This block carries the work plate of a printing machine's shuttle, driven at up to 500 mm/s by a ball screw. From the bed's underside and the screw's centre plane: four rail blocks, 32 wide, have their tops at 28 mm, at ±38 across and ±55 along, each with four M3 threads on 25 x 20; the screw's axis is at 33 and its nut has a body 28 in diameter and 47 long, with four screws on a 38 circle; the bed's floor is at 10, and its side walls stand from 57 to 67 out and 48 high; a fixed cover 108 wide fills the height from 60 to 72; and the work plate lies at 77, on four M4 screws at ±61.5 across and ±65 along. The slider also carries, 67 out, a vane for the limit switches on the side away from the operator, on two M3 screws 66 high and ±6 along, and an air jet's valve on the operator's side, on two M3 screws 64 high and ±10 along. The ends strike rubber buffers 85 from the middle, up to 1,230 N presses on the plate as far as 43 off the centre plane, and 200 are needed a year.

The fixed cover lies between the rails and the work plate, so the slider has to reach round it. I mill it from 6061-T6 as a stepped block 170 long.

Its deck is 112 wide, which passes between the bed's walls with 1 mm each side, and ends at 58, 2 below the cover. Two cheeks, 11 thick, rise outside the cover to 77 and take the work plate's screws. They start at 50, which is 2 above the walls.

A tongue 42 wide goes down to 14 between the rails, so the nut's bore of 28.03 keeps at least 5 mm of wall. The bore is 49 deep for the 47 mm body.

Sixteen M3 screws go down through the deck into the rail blocks, sunk so that they clear the cover. At worst one cheek takes about 1,050 N only 5.5 from its root; over the full length that is about 3 MPa.

CAD program (build123d, mm):

```python
"""Slider. Runs under the cover, and reaches round it with two cheeks."""

import functools
import math
from dataclasses import dataclass, replace
from build123d import *

ADD = Mode.ADD
CUT = Mode.SUBTRACT
BACK, FRONT, LEFT, RIGHT, UP, DOWN = (1, 0, 0), (-1, 0, 0), (0, 1, 0), (0, -1, 0), (0, 0, 1), (0, 0, -1)
PITCH = {3: 0.5, 4: 0.7, 5: 0.8, 6: 1, 8: 1.25, 10: 1.5, 12: 1.75}  # ISO 261, coarse
CORE = {3: 2.5, 4: 3.3, 5: 4.2, 6: 5, 8: 6.8, 10: 8.5, 12: 10.2}  # tap drills
CLEAR = {3: 3.4, 4: 4.5, 5: 5.5, 6: 6.6, 8: 9, 10: 11}  # ISO 273, medium
CAP_HEAD = {3: (5.5, 2.5), 4: (7, 3), 5: (8.5, 4), 6: (10, 5), 8: (13, 6), 10: (16, 8)}  # ISO 4762: head, key
COUNTERBORE = {3: 6.5, 4: 8.2, 5: 9.8, 6: 11.2, 8: 14.5, 10: 17.5}
BUTTON_HEAD = {3: (5.7, 1.65, 2), 4: (7.6, 2.2, 2.5), 5: (9.5, 2.75, 3), 6: (10.5, 3.3, 4)}  # ISO 7380: head, height, key
SET_KEY = {4: 2, 5: 2.5, 6: 3, 8: 4}  # ISO 4026
CLINCH = {4: (5.4, 7.9), 5: (6.4, 8.7)}  # self-clinching nuts: shank, body
LEAD_IN = 0.5
BRASS_TIP = (1.9, 0.9)  # of a set screw M4: diameter and length
ORIGIN = [(0, 0, 0)]
HERE = Location()


def both(half):
    return -half, half


def step(point, way, by):
    return tuple(round(p + w * by, 3) for p, w in zip(point, way))


def against(way):
    return tuple(-w for w in way)


def facing(point, way, across=None):
    """The place at point whose z is way."""
    return Location(Plane(point, across or (LEFT if abs(way[0]) > 0.99 else Vector(BACK) - Vector(way).normalized() * Vector(way).normalized().X), way))


def mirrored(half):
    """A whole outline from its half on the positive side."""
    return [*half, *[(-p[0], *p[1:]) for p in reversed(half)]]


def outline(axis, at, points):
    """A sketch square to axis. Points are (y, z), (x, z) or (x, y); a third number rounds that corner."""
    plane = {"x": Plane.YZ.offset(at), "y": Plane.XZ.offset(-at), "z": Plane.XY.offset(at)}[axis]
    with BuildSketch(plane) as sketch:
        Polygon(*[p[:2] for p in points], align=None)
        for u, v, radius in [p for p in points if len(p) > 2 and p[2]]:
            fillet(sketch.vertices().sort_by_distance((u, v, 0))[0], radius)
    return sketch.sketch


def prism(axis, span, points, mode=ADD):
    """An outline extruded along an axis, over span."""
    extrude(outline(axis, min(span), points), abs(span[1] - span[0]), dir={"x": BACK, "y": LEFT, "z": UP}[axis], mode=mode)


def turned(profile, points=ORIGIN, way=UP, mode=ADD):
    """A profile of (diameter, height) pairs, revolved about way at each of the points."""
    with BuildSketch(Plane.XZ) as sketch:
        Polygon(*[(d / 2, z) for d, z in profile], align=None)
    solid = Solid.revolve(sketch.sketch.face(), 360, Axis.Z)
    add([facing(p, way) * solid for p in points], mode=mode)


def rod(points, way, d, length, mode=ADD, edge=0):
    ends = [(d - 2 * edge, 0), (d, edge), (d, length - edge), (d - 2 * edge, length)] if edge else [(d, 0), (d, length)]
    turned([(0, 0), *ends, (0, length)], points, way, mode)


def hole(points, way, d, depth):
    rod(points, way, d, depth, CUT)


def seat(points, way, d, depth, through=True):
    """A reamed or bored hole with lead-ins. A blind one has a flat floor."""
    end = [(d, depth - LEAD_IN), (d + 2 * LEAD_IN, depth), (0, depth)] if through else [(d, depth), (0, depth)]
    turned([(0, 0), (d + 2 * LEAD_IN, 0), (d, LEAD_IN), *end], points, way, CUT)


def tapped(points, way, d, depth, through=False):
    """A thread at its major diameter; a blind one with the rest of its core hole."""
    below = depth + 2.5 * PITCH[d]
    end = [(0, depth)] if through else [(CORE[d], depth), (CORE[d], below), (0, below + 0.3 * CORE[d])]
    turned([(0, 0), (d, 0), (d, depth), *end], points, way, CUT)


def hexagon(points, way, flats, length, mode=ADD):
    with BuildSketch() as sketch:
        RegularPolygon(flats / 2, 6, major_radius=False)
    solid = Solid.extrude(sketch.sketch.face(), (0, 0, length))
    add([facing(p, way) * solid for p in points], mode=mode)


@dataclass(frozen=True)
class Screws:
    """A set of like screws: where their heads bear, the way they point, the length that they clamp, and the units that have them."""
    name: str
    kind: str
    d: int
    length: int
    seats: list
    way: tuple
    grip: float = 0
    units: tuple = (HERE,)

    def on(self, unit, own=None):
        """The same screws, as a piece of another unit sees them."""
        moves = [unit.inverse() * u for u in ([own] if own else self.units)]
        way = (Location((0, 0, 0), moves[0].orientation) * Pos(self.way)).position
        return replace(self, seats=[tuple((m * Pos(p)).position) for m in moves for p in self.seats], way=tuple(round(w, 9) for w in way))

    def clear(self, sunk=0, through=None, play=0, washer=0):
        """Clearance holes, with counterbores if the heads are sunk; play widens both, for a setting."""
        bore, wide = CLEAR[self.d] + play, COUNTERBORE[self.d] + play
        head = [(0, -sunk), (wide, -sunk), (wide, washer)] if sunk else [(0, 0)]
        turned([*head, (bore, washer), (bore, through or self.grip), (0, through or self.grip)], self.seats, self.way, CUT)

    def pierce(self, sheet):
        """Holes for their self-clinching nuts, in a sheet too thin to tap."""
        hole([step(p, self.way, self.grip) for p in self.seats], self.way, CLINCH[self.d][0], sheet)

    def nuts(self, sheet):
        return [u * facing(step(p, self.way, self.grip + sheet), self.way) * make_clinch_nut(self.d) for u in self.units for p in self.seats]

    def tap(self, through=0, lead=0):
        """Their threads: blind, or through a wall of that thickness; lead starts them early, on a drafted face."""
        mouths = [step(p, self.way, self.grip - lead) for p in self.seats]
        tapped(mouths, self.way, self.d, lead + (through or math.ceil(self.length - self.grip + 2 * PITCH[self.d])), bool(through))

    def copies(self):
        return [u * facing(p, against(self.way)) * make_screw(self.kind, self.d, self.length) for u in self.units for p in self.seats]

    def names(self, unit=None):
        count = len(self.seats)
        numbers = range(count * len(self.units)) if unit is None else range(unit * count, (unit + 1) * count)
        return [f"{self.name}-{n + 1}" for n in numbers]


CAP, BUTTON, GRUB, TIPPED, THUMB, PIVOT, HINGE, GUIDE, KING = "ISO4762", "ISO7380", "ISO4026", "brass tip", "thumb", "pivot", "hinge", "guide", "king"
SHOULDER = {PIVOT: (6, 4, 10, 4.5), HINGE: (6, 6, 10, 4.5), GUIDE: (8, 16, 13, 5.5), KING: (10, 10, 16, 7)}  # shoulder diameter and length; diameter and height of the ISO 7379 head
THUMB_HEAD = {4: (16, 9.5), 5: (20, 11.5)}  # DIN 464


@functools.cache
def make_screw(kind, d, length):
    shank = [(0, -length), (0.8 * d, -length), (d, 0.1 * d - length)]
    with BuildPart() as screw:
        if kind == CAP:
            (head, key), top = CAP_HEAD[d], d
            turned([*shank, (d, 0), (head, 0), (head, 0.9 * d), (0.9 * head, d), (0, d)])
        elif kind == BUTTON:
            head, top, key = BUTTON_HEAD[d]
            turned([*shank, (d, 0), (head, 0), (head, 0.15 * top), (0.85 * head, 0.55 * top), (1.3 * key, top), (0, top)])
        elif kind == GRUB:
            top, key = 0, SET_KEY[d]
            turned([*shank, (d, 0), (0, 0)])
        elif kind == TIPPED:  # drawn in one with its tip
            (tip, out), top, key = BRASS_TIP, 0, SET_KEY[d]
            turned([(0, -length), (tip, -length), (tip, out - length), *[(u, z + out) for u, z in shank[1:]], (d, 0), (0, 0)])
        elif kind == THUMB:
            (head, top), key = THUMB_HEAD[d], 0
            turned([*shank, (d, 0), (head / 2, 0), (head / 2, 0.6 * top), (head, 0.6 * top), (head, top - 0.5), (head - 1, top), (0, top)])
        else:
            (pin, reach, head, top), key = SHOULDER[kind], CAP_HEAD[d][1] - 1
            turned([*shank, (d, -reach), (pin - 0.04, -reach), (pin - 0.04, 0), (head, 0), (head, top - 0.5), (head - 1, top), (0, top)])
        if key:
            hexagon([(0, 0, top)], DOWN, key, 0.35 * d if kind == BUTTON else 0.55 * d, CUT)
    return screw.part


def make_clinch_nut(d):
    shank, body = CLINCH[d]
    with BuildPart() as part:
        turned([(d, -0.9), (shank, -0.9), (shank, 0), (body, 0), (body, 2), (d, 2)])
    return part.part


PED_FRONT = 242
KNEE_Z = 762
TABLE = Pos(PED_FRONT, 0, KNEE_Z)
SWIVEL_TOP = 41
SWIVEL_X = -130
SHUTTLE = TABLE * Pos(SWIVEL_X, 0, SWIVEL_TOP)
SHUTTLE_AT = -165
SLIDER = SHUTTLE * Pos(0, SHUTTLE_AT, 0)
BED_HALF = 67
BED_TOP = 48
RAIL_SEAT = 12
RAIL_X = 38
BLOCK_Y = 55
BLOCK_TOP = RAIL_SEAT + 16
SCREW_Z = 33
SLIDER_HALF, SLIDER_DECK, SLIDER_TOP = 85, 58, 77
JET = SLIDER * Pos(-BED_HALF, 0, 67)


def grid(us, vs):
    return [(u, v) for u in us for v in vs]


BLOCKS = grid(both(RAIL_X), both(BLOCK_Y))
BLOCK_SCREWS = Screws("Slider screw", CAP, 3, 25, [(x + u, y + v, BLOCK_TOP + 21.5) for x, y in BLOCKS for u, v in grid(both(12.5), both(10))], DOWN, 21.5, (SLIDER,))
NUT_SCREWS = Screws("Ball nut screw", CAP, 5, 20, [(19 * math.cos(math.radians(a)), SLIDER_HALF + 10, SCREW_Z + 19 * math.sin(math.radians(a))) for a in range(45, 360, 90)], RIGHT, 10, (SLIDER,))
WORK_SCREWS = Screws("Work plate screw", CAP, 4, 20, [(x, y, SLIDER_TOP + 12) for x, y in grid(both(61.5), both(65))], DOWN, 12, (SLIDER,))
VANE_SCREWS = Screws("Vane screw", CAP, 3, 12, [(BED_HALF + 6.35, y, 66) for y in both(6)], FRONT, 6.35, (SLIDER,))
JET_SCREWS = Screws("Jet valve screw", CAP, 3, 30, [(-24, y, -3) for y in both(10)], BACK, 24, (JET,))

inner = BED_HALF - 11
with BuildPart() as slider:
    prism("y", both(SLIDER_HALF), mirrored([(21, 14), (21, BLOCK_TOP), (inner, BLOCK_TOP), (inner, BED_TOP + 2), (BED_HALF, BED_TOP + 2), (BED_HALF, SLIDER_TOP), (inner, SLIDER_TOP), (inner, SLIDER_DECK)]))
    seat([(0, SLIDER_HALF, SCREW_Z)], RIGHT, 28.03, 49, False)
    hole([(0, SLIDER_HALF, SCREW_Z)], RIGHT, 20, 2 * SLIDER_HALF)
    BLOCK_SCREWS.clear(SLIDER_DECK - BLOCK_SCREWS.seats[0][2])
    for screws, wall in ((NUT_SCREWS, 0), (WORK_SCREWS, 0), (VANE_SCREWS, 11), (JET_SCREWS, 11)):
        screws.on(SLIDER).tap(wall)

result = slider.part
```
